A window cleaning robot wipes the pane with a cloth frame that also keeps its suction in. Design that frame. Positions are from the robot's centre.

- It sits on a flat carrier, 212 mm square, with four strips of hook tape, 110 x 8 mm, flush in its face, one along each side at 99 mm.
- A fixed plate, 152 x 125 mm with 9 mm corners, stands in the middle. The cloth moves 3.5 mm up and down past it, and the carrier can shift 0.4 mm sideways on its posts.
- With the carrier fully out, its face lies 2 mm behind the plane of the drive belts. The cloth must reach the glass about 2 mm before the belts.
- It must touch a window frame before anything else. The robot reaches 106 mm, and 106.7 mm on one of the Y sides.
- At most 5 mm may stay uncleaned in a corner.
- Suction up to 6 kPa; pressed on with about 33 N and dragged over wet glass.
- Changed by hand, washable.
- 50,000 a year, plus spares.

The frame has to wipe, seal and come off by hand, so it is a laminate: microfibre on the glass, foam behind it to follow the pane, an airtight film, and a loop backing for the hook tape. The film stops air from passing through the thickness, but not from creeping in at the edges and along the layers. The foam must therefore be closed-cell; what still passes the wiping face and the loop backing is left to the fan.

The outline is 215 x 217 mm. That puts the edges at 107.5 and 108.5 mm, 1.5 mm ahead of the carrier in X and 1.8 mm ahead of the 106.7 mm point in Y. The carrier's play takes 0.4 mm, and cutting and laying by hand about 1 mm more, so the cloth still touches a frame first. At 214 mm in Y it would lead by only 0.3 mm, and the robot could touch a frame up to 1.1 mm before the cloth. Corners of 7 mm leave (√2 − 1) × 7 = 2.9 mm uncleaned.

The window is 155 x 128 mm, which clears the plate by 1.5 mm a side. With only 0.3 mm a side, the same 1.4 mm could push its edge 1.1 mm over the plate, where it would catch. Its 4 mm corners stay outside the plate's rounder ones. Thickness is 4 mm: 2 mm to reach the belts' plane and 2 mm beyond it.

At a friction of 0.6 the drag is 20 N. Over 3,520 mm² of tape that is under 6 kPa of shear. Inside and outside are plain closed lines, so one steel-rule die cuts the sheet. Both edges are then stitched, so that the layers don't fray or part in the wash.

The part in FreeCAD (millimetres):

```python
"""Pad."""

import FreeCAD as App
import Part
from FreeCAD import Vector

PAD_W, PAD_H, PAD_R = 215.0, 217.0, 7.0  # longer in Y, where the robot reaches out further
PAD_WINDOW = (155.0, 128.0, 4.0)  # 1.5 clear of the plate on each side
PAD_T = 4.0


def rounded(width, height, radius, thickness):
    block = Part.makeBox(width, height, thickness, Vector(-width / 2, -height / 2, 0))
    corners = [e for e in block.Edges if e.BoundBox.ZLength > thickness / 2]
    return block.makeFillet(radius, corners)


def make_pad():
    return rounded(PAD_W, PAD_H, PAD_R, PAD_T).cut(rounded(*PAD_WINDOW, PAD_T))


result = make_pad()
Part.show(result)
```
